Design the part that holds a display glass and its circuit board together under the sloping console of a toy rover. The datum is the centre of the glass's front face, with z square to it. The glass is 72 × 35 × 2.8 mm; its eight pins, 2 mm apart, run back through the board at 18.2 mm above centre. The board, 89 × 42 mm, has its near face at z -5.0 and holes for 2.2 mm screws at ±41.3, ±14. A notch in the middle of each of its short sides, 8.5 mm deep and 9.6 mm wide, leaves room for the frame's fixings. The console offers two screw bosses at ±42.3, 0.3 mm above centre, at z -3.5. Their ends are level, while the glass slopes at 22.6°. Glass and board weigh about 35 g, which a 50 g drop turns into 17 N. Yearly need: 50,000.

Only 2.2 mm lie between the glass's back and the board, so the frame is a thin tray in ABS. Its bed fills those 2.2 mm, and a border rises 1.5 mm round the glass with 0.15 mm of play. A 64 × 28 mm opening leaves a ledge about 4 mm wide, enough for double-sided tape. A slot 18 mm long lets the pins through.

The board is wider than the glass, so four pads reach out beyond the tray. Each carries a boss 5.1 mm long, because a 6.5 mm screw through a 1.6 mm board needs 4.9 mm of thread.

The console's bosses end level, so the two side tabs are tilted against the tray and lie flat on them. Their slots run along the tray's own pull, which lets the part leave a plain two-part mould without slides. Each tab is 1.6 mm thick and carries 9 N in a drop.

The part in build123d (millimetres):

```python
"""Display frame. Seats the display and carries the logic board; z is square to the glass, and z 0 lies 4.2 mm in front of its face."""

import math
from build123d import *

DRAFT = 0.6
LEAN = math.tan(math.radians(DRAFT))
SMALL_PILOT = 1.75
SMALL_BOSS = 4.6
LCD_PLANE = Plane((0, -38.4, 91.8), x_dir=(1, 0, 0), z_dir=(0, -math.sin(math.radians(22.6)), math.cos(math.radians(22.6))))
BOARD_BOSS = 5.1
TAB_X = 42.3
TAB_W = 7
TAB_T = 1.6
LCD_TABS = [(-35.2, 84.8)]
LCD_W, LCD_H, LCD_T, LCD_N = 72, 35, 2.8, -4.2  # glass, and the depth of its face
LOGIC_N = -9.2
LOGIC_SCREWS = [(x, v) for x in (-41.3, 41.3) for v in (-14, 14)]
LCD_PINS = 8
LCD_PIN_V = 18.2


def post(at, d, start, end, plane=Plane.XY, draft=DRAFT):
    """A round boss, or the pin that forms a hole: d across at start, and narrowing by its draft toward end."""
    length = abs(end - start)
    foot = Plane(plane.from_local_coords((*at, start)), x_dir=plane.x_dir, z_dir=plane.z_dir * (1 if end > start else -1))
    if not draft:
        return Solid.make_cylinder(d / 2, length, foot)
    return Solid.make_cone(d / 2, d / 2 - length * math.tan(math.radians(draft)), length, foot)


def boss(at, d, tip, root, plane=Plane.XY):
    """A boss that is d across at its tip and widens toward its root."""
    return post(at, d, tip, root, plane, -DRAFT)


def pilot(at, d, mouth, floor, plane=Plane.XY):
    """A drafted hole for a tapping screw, with its lead-in; it is d across in the middle of the thread's grip."""
    return post(at, d + 6 * LEAN, mouth, floor, plane) + lead_in(at, d + 6 * LEAN, mouth, floor, plane)


def lead_in(at, d, mouth, floor, plane=Plane.XY):
    return post(at, d + 0.6, mouth, mouth + math.copysign(0.4, floor - mouth), plane, 40)


def block(at, size, start, end, plane=Plane.XY, radius=0, draft=DRAFT):
    """A rib or pocket of that size at start, narrowing by its draft toward end."""
    less = 2 * abs(end - start) * math.tan(math.radians(draft))
    with BuildPart() as part:
        for level, off in ((start, 0), (end, less)):
            with BuildSketch(plane.offset(level)), Locations(at):
                if radius:
                    RectangleRounded(size[0] - off, size[1] - off, max(radius - off / 2, 0.2))
                else:
                    Rectangle(size[0] - off, size[1] - off)
        loft(ruled=True)
    return part.part


def tab_plane(slope, y, top):
    """The level top of a frame's tab, in the coordinates of the console's slope."""
    return Plane(slope.to_local_coords(Vector(0, y, top)), x_dir=(1, 0, 0), z_dir=(0, slope.y_dir.Z, slope.z_dir.Z))


def level_tabs(slope, places, root):
    """Tabs on both sides of a sloping frame; their slots are formed along the frame's own pull."""
    tabs = []
    for s in (-1, 1):
        for y, top in places:
            level = tab_plane(slope, y, top)
            middle = level.from_local_coords((0, 0, -TAB_T / 2))
            slot = block((s * TAB_X, middle.Y), (2.5, 2.5 * slope.z_dir.Z + TAB_T * slope.y_dir.Z), middle.Z - 4, middle.Z + 4, radius=1.1, draft=0)
            outline = block((s * (root + TAB_X + 3) / 2, middle.Y), (TAB_X + 3 - root, TAB_W * slope.z_dir.Z), middle.Z - 6, middle.Z + 6, draft=0)
            tabs.append((block((0, 0), (120, 20), 0, -TAB_T, level, draft=0) & outline) - slot)
    return tabs


bed = LCD_N - LCD_T
with BuildPart() as frame:
    add(block((0, 0), (LCD_W + 2.8, LCD_H + 2.8), LOGIC_N, bed + 1.5, radius=1.3, draft=0))
    for x, v in LOGIC_SCREWS:
        add(block((x - math.copysign(1.2, x), v), (8.4, 6), LOGIC_N, bed, radius=1, draft=0))
        add(boss((x, v), SMALL_BOSS, LOGIC_N + BOARD_BOSS, LOGIC_N))
        add(pilot((x, v), SMALL_PILOT, LOGIC_N, 0), mode=Mode.SUBTRACT)
    add(level_tabs(LCD_PLANE, LCD_TABS, LCD_W / 2 + 1.4))
    add(block((0, 0), (LCD_W + 0.3, LCD_H + 0.3), bed, bed + 2, draft=-DRAFT), mode=Mode.SUBTRACT)
    add(block((0, 0), (LCD_W - 8, LCD_H - 7), LOGIC_N, bed, radius=3, draft=0), mode=Mode.SUBTRACT)
    add(block((0, LCD_PIN_V), (LCD_PINS * 2 + 2, 3), LOGIC_N, bed + 2, draft=0), mode=Mode.SUBTRACT)

result = frame.part
```
